A 4 kW motor drives a vacuum pump through a rubber disc, and this part joins the motor's shaft to that disc, with up to 27 N m at 870 to 1,750 rpm. Measured from the shaft's free end, the shaft is 28 mm across and 60 mm long up to a 35 mm shoulder, with a key 8 mm wide and 50 mm long whose top lies 17 mm from the axis; the disc, 12 mm thick, starts 1 mm beyond the free end and takes four 16 mm pins, 26 mm long, on an 84 mm circle. At the shoulder the part turns in a 70 mm recess of the motor, it must pass a 180 mm opening when the motor is fitted, the air round it is dusty, and the yearly need is 3,000.

The hub is exactly as long as the shaft, 60 mm. Pushed against the shoulder it brings its coupling face level with the shaft's end, so the fitter gets the 1 mm gap to the rubber without measuring.

Torque puts 27 / (4 x 0.042) = 161 N on each pin. A 13 mm flange grips half of every pin, and the other half reaches through the gap and the disc. At 120 mm across, the flange leaves 10 mm of metal outside the pins and still passes the 180 mm opening with the motor.

The barrel is 52 mm across at the shoulder, which clears the 70 mm recess. Over the keyway at least 8.7 mm of wall remains, enough thread for an M6 set screw that presses on the key and keeps the hub from creeping. The key's flank sees 1,930 N / (3 x 50 mm) = 13 MPa.

Cast iron suits these low stresses. Sand casting forms flange and barrel together, and only the faces, bore, keyway and holes are machined.

The part in FreeCAD (millimetres):

```python
"""Motor hub."""

import FreeCAD as App
import Part
from FreeCAD import Vector
from math import cos, radians, sin, tan

DRAFT = 1
TIGHT = 0.015
SHAFT_D = 28
KEY_B = 8
KEYWAY = 17.3
FAN_HUB_D = 52
PIN_FLANGE_D = 120
PIN_FLANGE_T = 13
PINS = 4
PIN_D = 16
PIN_CIRCLE = 84
HUB_L = 60
HUB_SCREW = 36


def slope(angle):
    return tan(radians(angle))


def ring_of(d, count):
    """Points on a circle."""
    angles = [radians(360 * k / count) for k in range(count)]
    return [(d / 2 * cos(a), d / 2 * sin(a)) for a in angles]


def boss(d, z0, z1, angle=DRAFT):
    """Round boss, d across at z1, that widens toward its root at z0."""
    h = z1 - z0
    return Part.makeCone(d / 2 + h * slope(angle), d / 2, h, Vector(0, 0, z0))


def blend(part, z, r=3):
    """Rounds the inside corner at height z, at the foot of the barrel."""
    edges = [
        e for e in part.Edges
        if abs(e.BoundBox.ZMin - z) + e.BoundBox.ZLength < 0.01
        and e.BoundBox.XLength < PIN_FLANGE_D - 1
    ]
    return part.makeFillet(r, edges)


def keyed_bore(length):
    bore = Part.makeCylinder(SHAFT_D / 2 + 0.01, length)
    key = Part.makeBox(KEYWAY, KEY_B, length, Vector(0, -KEY_B / 2, 0))
    return bore.fuse(key).removeSplitter()


HUB_PINS = ring_of(PIN_CIRCLE, PINS)


def hub_casting(stock=2):
    flange = boss(PIN_FLANGE_D, -stock, PIN_FLANGE_T, 3)
    fan_hub = boss(FAN_HUB_D, 0, HUB_L + stock)
    casting = flange.fuse(fan_hub).removeSplitter()
    return blend(casting, PIN_FLANGE_T)


# Face both ends to length
hub = hub_casting().common(
    Part.makeBox(2 * PIN_FLANGE_D, 2 * PIN_FLANGE_D, HUB_L, Vector(-PIN_FLANGE_D, -PIN_FLANGE_D, 0))
)
hub = hub.cut(keyed_bore(HUB_L))
for x, y in HUB_PINS:
    hub = hub.cut(Part.makeCylinder((PIN_D - TIGHT) / 2, PIN_FLANGE_T, Vector(x, y, 0)))

# Set screw hole, from outside the hub into the keyway
hub = hub.cut(
    Part.makeCylinder(
        3, FAN_HUB_D / 2 - KEYWAY + 2, Vector(FAN_HUB_D / 2 + 1, 0, HUB_SCREW), Vector(-1, 0, 0)
    )
)

result = hub
Part.show(result)
```
